A palm-sized walking toy gets all its energy from this spring, wound by a child's fingers.

Datum: the winding axis, in mm.
- Inner end: a turning hub, 5 across, with a notch whose rounded nose has a radius of 0.63. The hook must also slip out unharmed when the hub turns backward.
- Outer end: a fixed post, 1.65 across, 8.6 ahead of the axis and 2.1 above it. A case wall stands 10 ahead.
- Between them: a round pocket, 15.4 across, centred 1.9 above the axis, with 3.2 between its floors.

The toy needs at least 5 N mm at the hub, and about four and a half turns before the torque falls that low. There is no other stop for winding, and fingers can reach 60 N mm at the end. Desk use, lightly greased. We need 300,000 a year.

Many turns in a 15.4 mm pocket call for thin, hard strip. I take stainless 301 of the 1900 MPa grade, 3 mm wide to fill the 3.2 mm room, and 0.15 thick.

About 515 mm of it lies in nearly 14 turns when run down, and in about 20 when closed on the hub. That gives roughly six turns from slack, and the closed coil is the stop. There the strip gives 193,000 × 3 × 0.15³ / 12 × 0.0907 = 14.8 N mm at 1310 MPa. To be tested: 5 N mm after 4.5 turns, and hooks at 60 N mm.

A coiler forms it in one pass. The inner hook is a 100 degree bend of 0.7 mm radius with a short tab, so it can slide out of the notch. The outer hook turns 180 degrees at 1 mm radius, with a 3 mm tail that the case's wall keeps shut. Both bends exceed four thicknesses, so the strip stays hard throughout.

CAD program (OpenSCAD, mm):

```openscad
/* Mainspring. Drawn run down, and left hard throughout.

Its inner hook lies in the notch of the turning hub, and its outer one round the fixed post, where the case's wall keeps it shut.
The winding axis is z, ahead is -x and up is +y. The pocket's floors lie at z = 1.4 and 4.6. */

$fn = 180;

CASE_W = 11;
LID = 0.9;
SPRING_ROOM = 3.2;
SIDE = CASE_W / 2;
SPRING_FLOOR = SIDE - LID;
SPRING_RIM = SPRING_FLOOR - SPRING_ROOM;
DRIVE_TEETH = 41;
CAM_PINION = 10;
TO_CAM = 232;
PAWL_AIM = 45;
STRIP_W = 3;
STRIP_T = 0.15;
HUB_D = 5;
NOTCH_AIM = 270;
POCKET_D = 15.4;
POCKET_AT = [0, 1.9];
TAB_L = 0.25;
TAB_R = 0.7;
TAB_BEND = 100;
HOOK_R = 1;
HOOK_L = 3;
COIL_TURNS = 13;  // evenly spaced
STRIP_Z = (SPRING_RIM + SPRING_FLOOR) / 2;
COIL_START = (HUB_D + STRIP_T) / 2;
COIL_END = (POCKET_D - STRIP_T) / 2;
COIL_PITCH = (COIL_END - POCKET_AT.y - COIL_START) / (COIL_TURNS + 0.25);
COIL = [for (k = [0 : 2 * COIL_TURNS - 1])
    COIL_START + (k + 0.5) * COIL_PITCH / 2 + POCKET_AT.y * (k < 2 ? 0.5 : 1)];
GUIDE_AIM = 102;

function polar(radius, angle, centre = [0, 0]) = centre + radius * [cos(angle), sin(angle)];

// The angle of a gear that meshes with one at the given angle; toward is the direction from that one to it.
function meshed(angle, teeth, mate_teeth, toward) =
    toward + 180 + 180 / mate_teeth - (angle - toward) * teeth / mate_teeth;

STRIDE = GUIDE_AIM;
DRIVE_ANGLE = meshed(STRIDE, CAM_PINION, DRIVE_TEETH, TO_CAM + 180);
PAWL_ANGLE = DRIVE_ANGLE - PAWL_AIM;
TAB_AIM = (PAWL_ANGLE + NOTCH_AIM) % 360;

// Straight lengths, and bends as [angle, radius]; a positive angle turns left.
STRIP_PATH = [
    TAB_L,
    [-TAB_BEND, TAB_R],
    [90 - TAB_AIM, COIL_START],
    [-180, COIL_START],
    for (r = COIL) [-180, r],
    [-90, COIL_END],
    [180, HOOK_R],
    HOOK_L
];

// A point of the spring's inner hook, whose bend lies toward aim: so far from the bend's middle, and so far along its straight tab.
function tab_point(aim, radius = TAB_R, length = TAB_L) =
    polar(COIL_START - TAB_R, aim) + polar(radius, aim + TAB_BEND) + polar(length, aim + TAB_BEND + 90);

// The point and heading reached after turning by angle along a bend; side is 1 for a left bend, -1 for a right one.
function bend(at, heading, radius, side, angle) = [
    polar(radius, heading - 90 * side + angle, polar(radius, heading + 90 * side, at)),
    heading + angle
];

// The points of a path, each with its heading.
function trace(at, heading, moves, k = 0) =
    k == len(moves) ? [[at, heading]] :
    let (move = moves[k])
    is_list(move)
        ? let (
            side = sign(move[0]),
            steps = ceil(abs(move[0]) * $fn / 360),
            end = bend(at, heading, move[1], side, move[0])
        )
        concat(
            [for (j = [0 : steps - 1]) bend(at, heading, move[1], side, move[0] * j / steps)],
            trace(end[0], end[1], moves, k + 1)
        )
        : concat([[at, heading]], trace(polar(move, heading, at), heading, moves, k + 1));

module strip(path, thickness) {
    last = len(path) - 1;
    polygon([
        for (p = path) polar(thickness / 2, p[1] + 90, p[0]),
        for (i = [0 : last]) let (p = path[last - i]) polar(thickness / 2, p[1] - 90, p[0])
    ]);
}

module spring() {
    translate([0, 0, STRIP_Z])
        linear_extrude(height = STRIP_W, center = true, convexity = 40)
            strip(trace(tab_point(TAB_AIM), TAB_AIM + TAB_BEND - 90, STRIP_PATH), STRIP_T);
}

spring();
```
